The landing legs of a 25 kg drone hang from level braces, which are fastened to the arms. We need the piece that, used twice face to face, grips an arm and gives the braces something to bolt to. The arm is a laminate tube, 30 mm outside. M3 bolts pass upright, 23.5 mm to each side of its axis, and a brace lies against a flat face 4.5 mm below the axis. In a hard landing one bolt position is pushed up with about 100 N. The grip must not slide along the tube, which can't be drilled here. It works outdoors in spray, and 6,000 are needed a year.

With no hole allowed in the tube, the grip has to come from squeeze alone. Two equal halves do that, each a half ring with an ear on either side, milled as a profile 8 mm thick from aluminium 6061-T6 and anodised.

The ears' outer faces lie 4.5 mm from the axis, where the brace seats. Their inner faces touch only at a 2 mm heel at the outer end and slope open to about 0.7 mm at the tube. The bolt sits between heel and tube, so tightening it levers the ring onto the tube instead of just closing the ears.

The ring is 2.5 mm thick. At its root an ear is 8 x 4.2 mm; 100 N at 6 mm gives 600 / 23.5 = 26 MPa if one ear takes it all. A 1.6 mm fillet eases that corner. The thinner ring beside it is bent harder: 100 N at 7.25 mm on 8 x 2.5 mm gives up to 725 / 8.3 = 87 MPa.

Tightening loads the ear more than landing does. At about 0.6 N m a bolt pulls with 1,000 N, 2.5 mm from the heel and 7.25 mm from the middle of the ring's wall. The ring then takes 1,000 x 2.5 / 9.75 = 256 N, and the ear at its bolt hole 256 x 7.25 / 15 = 124 MPa. Each of these is under half the alloy's yield of 276 MPa.

CAD program (CadQuery, mm):

```python
"""Arm band. Half of the band round an arm, above the tube's axis; the ears meet at their heels, so that the bolts draw the band tight. The tube runs along z here, and y is up."""

import cadquery as cq

TUBE_D = 30
M3_CLEAR = 3.4
CLAMP_GAP = 0.4
BAND_D = 35
BAND_EAR = 23.5
BAND_W = 56
BAND_T = 8
BAND_HEEL = 2
BAND_EAR_H = 4.5

under = [(BAND_W, -BAND_W), (BAND_W, 0), (BAND_W / 2 - BAND_HEEL, 0), (TUBE_D / 2 - 1, CLAMP_GAP)]
under += [(-x, y) for x, y in under[::-1]]

band = (
    cq.Workplane("XY")
    .circle(BAND_D / 2)
    .extrude(BAND_T)
    .union(cq.Workplane("XY").rect(BAND_W, 2 * BAND_EAR_H).extrude(BAND_T))
    .cut(cq.Workplane("XY").polyline(under).close().extrude(BAND_T))
    .cut(cq.Workplane("XY").circle(TUBE_D / 2).extrude(BAND_T))
)
band = (
    band.edges("|Z")
    .filter(lambda e: abs(e.Center().x) < BAND_D / 2 and abs(e.Center().y - BAND_EAR_H) < 0.01)
    .fillet(1.6)
)
band = (
    band.copyWorkplane(cq.Workplane("XZ"))
    .pushPoints([(-BAND_EAR, BAND_T / 2), (BAND_EAR, BAND_T / 2)])
    .hole(M3_CLEAR)
)

result = band
```
